- A window on the roof of a pool robot. It shows four gauge lamps, holds the power button and keeps out 2 m of water (20 kPa).
- Datum: the lid's face, at the window's centre; x to the nose.
- Seal: an O-ring of 1.5 mm cord, along a 67 x 29 mm oblong, standing 0.35 mm out of the lid. A rim, 71.4 x 33.4 mm inside and open at the tail end, lies round it.
- Six 2.2 mm screws come up from inside the lid at x -29.1, -4.5 and 28.9, y ±9.6, and reach 7.6 mm.
- Button at x -18.5: 16 mm across, with a soft flange 20.4 mm wide and 1.5 mm thick that must be clamped to seal.
- The roof frame's opening is 67.4 x 29.4 mm. Its seat curves along x at 333 mm radius and lies 10.4 mm up at its crest, at x -8.5; only 3 mm is free under its edge.
- Lamps shine up round x 13.5.
- Sun, chlorine, thumbs; 20,000 a year.

Lamps must show through and thumbs will press on it, so it is moulded in clear, dark-tinted PC, of a UV-stabilised grade for the sun.

The shape is an upturned tray. A flange 2.2 mm wide and 2.4 mm thick presses the O-ring and still fits under the roof frame. The walls rise through the opening to a curved top, 1.2 mm above the frame's seat. The top is 2.4 mm thick, and 1.9 mm where it is sunk round the button; there, over the 24 mm span, 20 kPa gives about 0.5 × 0.02 × 24² / 1.9² = 1.6 MPa.

Six pads inside take the screws in blind holes 8.2 mm deep, so none of these reaches the outside.

Round the button a sleeve comes down to 1.2 mm above the lid. It squeezes the 1.5 mm flange by a fifth, which makes the button its own seal. The top is sunk by 0.5 mm round the button, so a thumb finds it.

CAD program (build123d, mm):

```python
"""Control panel. The brief's datum lies at x 1.5, z 173 here; the bezel is the roof frame."""

import math
from build123d import *

SLIM_DRAFT = math.tan(math.radians(0.6))  # on ribs and in bores
RIB_COVE = 1
ROOF_R, ROOF_X, ROOF_Z = 333, -7, 183.4  # the bezel's curved seat
WINDOW = (-32, 35, 14.5)
BUTTON_X, BUTTON_D, BUTTON_TOP, PANEL_RISE = -17, 16, 184.5, 1.2
PANEL_FLANGE = 2
PANEL_FLANGE_T = 2.4
PANEL_SCREWS, PANEL_PILOT = [(x, y) for x in (-27.6, -3, 30.4) for y in (-9.6, 9.6)], 8.2  # from inside the lid, and inside the O-ring
DOME_TOP = 173  # the lid's face


def drafted(sketch, z0, z1, degrees=1.0):
    """A sketch standing on z0 and narrowing toward z1."""
    return Solid.extrude_taper((Pos(0, 0, z0) * sketch).face(), Vector(0, 0, z1 - z0), degrees)


def oblong(length, width, corner, x=0.0, y=0.0):
    with BuildSketch() as outline:
        with Locations((x, y)):
            RectangleRounded(length, width, corner)
    return outline.sketch


def block(x0, x1, y0, y1, z0, z1, draft=0.0):
    """A box whose sides lean in by draft from z0 to z1."""
    lean = draft * abs(z1 - z0)
    (x0, x1), (y0, y1) = sorted((x0, x1)), sorted((y0, y1))
    return Solid.make_loft([Wire.make_polygon([(x0 + d, y0 + d, z), (x1 - d, y0 + d, z), (x1 - d, y1 - d, z), (x0 + d, y1 - d, z)])
                            for z, d in ((z0, 0), (z1, lean))], ruled=True)


def post(x, y, z0, z1, d, draft=SLIM_DRAFT):
    """A round post or core pin of diameter d at z0, narrowing toward z1."""
    plane = Plane((x, y, z0), z_dir=(0, 0, z1 - z0))
    return Solid.make_cone(d / 2, d / 2 - draft * abs(z1 - z0), abs(z1 - z0), plane) if draft else Solid.make_cylinder(d / 2, abs(z1 - z0), plane)


def pilot(screw):
    return 0.8 * screw


def roof_arc(rise):
    """All that lies under the bezel's seat, raised by rise."""
    return Solid.make_cylinder(ROOF_R + rise, 100, Plane((ROOF_X, -50, ROOF_Z - ROOF_R), x_dir=(0, 0, -1), z_dir=(0, 1, 0)))


def window_outline(shrink):
    tail, nose, half = WINDOW[0] + shrink, WINDOW[1] - shrink, WINDOW[2] - shrink
    with BuildSketch() as outline:
        with Locations(((tail + nose) / 2, 0)):
            RectangleRounded(nose - tail, 2 * half, max(3 - shrink, 0.8))
    return outline.sketch


foot = DOME_TOP
with BuildPart() as panel:
    add(drafted(window_outline(0.2), foot, 190) & roof_arc(PANEL_RISE))
    add(drafted(window_outline(-PANEL_FLANGE), foot, foot + PANEL_FLANGE_T))  # lies on the O-ring
    fillet(panel.edges(Select.NEW).group_by(Axis.Z)[-1], RIB_COVE)
    room = (drafted(oblong(WINDOW[1] - WINDOW[0] - 4.8, 2 * WINDOW[2] - 4.8, 1.6, (WINDOW[0] + WINDOW[1]) / 2), foot, 190) & roof_arc(PANEL_RISE - 2.4)).solid()
    add(room.fillet(1.2, room.faces().sort_by(Axis.Z)[-1].edges()), mode=Mode.SUBTRACT)
    add(post(BUTTON_X, 0, BUTTON_TOP - 1.5, foot + 1.2, BUTTON_D + 4.6))  # presses the button's flange
    add([block(x - 2.5, x + 2.5, y - math.copysign(2.5, y), math.copysign(WINDOW[2] - 1, y), 185, foot, SLIM_DRAFT) & roof_arc(0) for x, y in PANEL_SCREWS])
    add([post(x, y, foot, foot + PANEL_PILOT, pilot(2.2)) for x, y in PANEL_SCREWS], mode=Mode.SUBTRACT)
    add(post(BUTTON_X, 0, foot, BUTTON_TOP + 1, BUTTON_D + 0.6), mode=Mode.SUBTRACT)
    add(block(WINDOW[0] - 1, 2 * BUTTON_X - WINDOW[0] - 1, -20, 20, 180, 190) - roof_arc(PANEL_RISE - 0.5), mode=Mode.SUBTRACT)  # the sunk field round the button

result = panel.part
```
